Design the pivot for a small lock lever on the side of a stamp. The lever is 2 mm thick with a 4.2 mm bore. Between it and the 1.5 mm side plate lies a curved spring washer, 4.3 mm bore, which must be held at a 0.7 mm gap: this gives the friction that keeps the lever where the thumb leaves it.

The plate has a 2.6 mm hole. Inside, the printing plate turns past 1.6 mm from the plate's inner face; outside there is room. With the lock engaged, the lever pulls sideways with about 35 N, centred 1.7 mm from the plate. The pivot must never work loose or need adjusting. 12,000 a year, in an office, with some ink about.

The friction depends on one length, so the pivot sets it by a shoulder and not by how hard it is fastened. The shoulder is 4 mm in diameter and 2.7 mm long: 2 mm of lever and 0.7 mm for the washer.

It is a rivet, cold-headed from C10C wire and nickel-plated. A 2.5 mm tenon passes through the plate and is upset inside to a tail 4 mm across and 0.7 mm high, which stays 0.9 mm clear of the printing plate. At the tenon, 35 × 1.7/1.53 gives 39 MPa.

The domed head is 6 mm across and 2.5 mm high. It overlaps the lever's bore by 0.9 mm all round and leaves no sharp edge for the finger.

The model, in CadQuery:

```python
"""Lock rivet."""

import math

import cadquery as cq

FRAME_T = 1.5
PIN_D = 4
TENON_D = 2.5
LOCK_HEAD = (6, 2.5)
LOCK_T = 2
LOCK_TAIL = 0.7
WAVE_GAP = 0.7

length = WAVE_GAP + LOCK_T

# domed head that stands on the pin, with a small rim
rim = 0.3
head_d, head_h = LOCK_HEAD
top = length + head_h
rise = head_h - rim
dome_r = ((head_d / 2) ** 2 + rise**2) / (2 * rise)
half_angle = math.asin(head_d / 2 / dome_r) / 2
dome_mid = (
    dome_r * math.sin(half_angle),
    top - dome_r * (1 - math.cos(half_angle)),
)

result = (
    cq.Workplane("XZ")
    .polyline(
        [
            (0, -FRAME_T - LOCK_TAIL),
            (PIN_D / 2, -FRAME_T - LOCK_TAIL),
            (PIN_D / 2, -FRAME_T),
            (TENON_D / 2, -FRAME_T),
            (TENON_D / 2, 0),
            (PIN_D / 2, 0),
            (PIN_D / 2, length),
            (head_d / 2, length),
            (head_d / 2, length + rim),
        ]
    )
    .threePointArc(dome_mid, (0, top))
    .close()
    .revolve(360, (0, 0, 0), (0, 1, 0))
)
```
